Inside a robot's forearm we need a stiff member between elbow and wrist. It is welded at both ends and carries half of a loaded tray.

With the elbow as datum, the wrist lies 325 mm forward and 78 mm up. At the elbow it meets an upright 25 mm square steel tube, and at the wrist a level one of the same size that runs on forward into the hand. All three axes lie in one vertical plane. The walls of both neighbours are 2 mm.

Thin plastic covers close round it later. At their tightest, 255 mm forward of the elbow, they leave an oval 39 mm high and 50 mm wide, whose middle lies 2 mm below the line from elbow to wrist, and a pair of signal wires should still find room beside it. The plastic hand is slipped on from the front, and its socket, 25.6 mm wide, also takes in the last 12 mm of this member. The bending moment is greatest at the elbow: 54 N m, with dishes on the tray and a hand leaning on its edge. Yearly need: 240, for indoor use.

Plain 25 x 25 x 2 mm steel tube suits this member. Its walls meet those of both neighbours, so the welds join equal thicknesses, and it leaves 5 mm above, 9 mm below and 12 mm at each side where the covers are tightest. Its upper corners come nearest to the oval, at about 3.5 mm.

The slope follows from the two end points: 78 over 325 mm is 13.5 degrees, and the length along the axis is 334 mm. Each end is cut on the line that halves its joint. At the elbow the saw is set 51.75 degrees from square, and at the wrist 6.75 degrees. The outlines then match all round, and no wall is left to bridge with weld. The wrist's weld is dressed flush, since the hand's socket passes over it with only 0.3 mm at each side.

With its rounded corners the tube has a section modulus of 1,187 mm³, so 54 N m gives 45 MPa at the elbow, well below the 235 MPa at which this steel yields. It has no holes, so no place along it is weaker than its ends.

The model, in build123d:

```python
"""Forearm tube. The origin is the elbow; z runs along the axis to the wrist, and y points to the upper side."""

import math
from build123d import *

TUBE_W = 25
TUBE_T = 2
FOREARM_RISE = 13.5
WRIST_U = 325
FOREARM_TUBE_L = WRIST_U / math.cos(math.radians(FOREARM_RISE))
ELBOW_MITRE, WRIST_MITRE = (90 + FOREARM_RISE) / 2, FOREARM_RISE / 2
width = TUBE_W
wall = TUBE_T
start = 0
end = FOREARM_TUBE_L
start_mitre = ELBOW_MITRE
end_mitre = WRIST_MITRE

with BuildPart() as tube:
    with BuildSketch(Plane.XY.offset(start - width)):
        RectangleRounded(width, width, 2 * wall)
        RectangleRounded(width - 2 * wall, width - 2 * wall, wall, mode=Mode.SUBTRACT)
    extrude(amount=end - start + 2 * width)
    split(bisect_by=Plane(Location((0, 0, start), (start_mitre, 0, 0))))
    split(bisect_by=Plane(Location((0, 0, end), (end_mitre, 0, 0))), keep=Keep.BOTTOM)

result = tube.part
```
